Air enters a pulsing engine through a one-way valve: a thin disc that lifts to let air in and slaps shut on each pulse. Design the seat that it shuts against. 100 a year; all positions are from the valve's axis.

- Disc: PTFE, 40 mm across and 0.5 mm thick, held in the middle by a foot of 14 mm diameter and an M8 bolt. The foot is 1 mm high and carries a stop of 32 mm diameter, so the disc lifts 1 mm there.
- Air must pass more freely than through the 14 mm throat behind.
- Carburettor mouth: 66 mm outside, 44 mm bore, four M4 threads on a 55 mm circle, at 45°.
- A plastic air cover, 87 mm wide inside, is held from behind by two M4 screws at 37 mm to left and right. They need threads here.
- Back pressure: 0.4 bar peaks.
- Petrol mist and damp air.

The seat must stay flat and smooth under a disc that slaps it on every pulse. I laser-cut it from 4 mm stainless steel 304 and polish it, so no burr cuts the PTFE.

Eight 7 mm holes on a 29 mm circle let the air in. Together they open 308 mm², twice the throat's 154 mm². They end at 18 mm radius, so the disc overlaps them by 2 mm, and start at 11 mm, outside its clamped foot. Bars of 4 mm remain between them.

The holes are not the narrowest place, though. Round their outer edge, a disc lifted by 1 mm opens only π × 36 × 1 = 113 mm², or about 150 mm² with its rim bent up past the stop. That is less than the throat, and other holes in the seat wouldn't help, as all the air leaves under the disc's rim. So I ask the designer of the stop for a foot 2 mm high instead of 1: that opens at least π × 36 × 2 = 226 mm², nearly half as much again as the throat. The valve meets the need for free air only with this foot. The M8 bolt then clamps 1 mm more, and the disc bends twice as far on each pulse, so it tires sooner. The seat is the same for either foot.

Many small holes also hold the thin disc up better than a few large ones when pressure pushes it back.

The plate is 66 mm round, like the carburettor, with two ears 11 mm wide for the cover's screws. The ears reach 42.5 mm, inside the cover's 43.5 mm. At 4 mm thick they give M4 more than five turns.

CAD program (FreeCAD, mm):

```python
"""Valve plate."""

import math
import FreeCAD as App
import Part
from FreeCAD import Vector

CLEAR = {3: 3.4, 4: 4.5, 5: 5.5, 6: 6.6, 8: 9, 10: 11}  # clearance holes


def polar(radius, angle, centre=(0, 0)):
    return (centre[0] + radius * math.cos(math.radians(angle)), centre[1] + radius * math.sin(math.radians(angle)))


def circle_of(radius, count, first=0):
    return [polar(radius, first + 360 * k / count) for k in range(count)]


CARB_FLANGE = 66
VALVE_T, VALVE_SCREWS, COVER_SCREWS = 4, circle_of(27.5, 4, 45), circle_of(37, 2)


def holes(d, spots, reach=40):
    """Holes square to the XY plane, to reach on both sides of it."""
    return [Part.makeCylinder(d / 2, 2 * reach, Vector(x, y, -reach)) for x, y in spots]


def slot(length, width, height):
    """Slot along x, length between the centres of its ends."""
    x, r = length / 2, width / 2
    outline = Part.Wire([
        Part.LineSegment(Vector(-x, -r, 0), Vector(x, -r, 0)).toShape(),
        Part.Arc(Vector(x, -r, 0), Vector(x + r, 0, 0), Vector(x, r, 0)).toShape(),
        Part.LineSegment(Vector(x, r, 0), Vector(-x, r, 0)).toShape(),
        Part.Arc(Vector(-x, r, 0), Vector(-x - r, 0, 0), Vector(-x, -r, 0)).toShape(),
    ])
    return Part.Face(outline).extrude(Vector(0, 0, height))


plate = Part.makeCylinder(CARB_FLANGE / 2, VALVE_T)
plate = plate.fuse(slot(2 * COVER_SCREWS[0][0], 11, VALVE_T)).removeSplitter()
plate = plate.cut(
    holes(7, circle_of(14.5, 8))
    + holes(8.4, [(0, 0)])
    + holes(CLEAR[4], VALVE_SCREWS)
    + holes(4, COVER_SCREWS)
)

result = plate
Part.show(result)
```
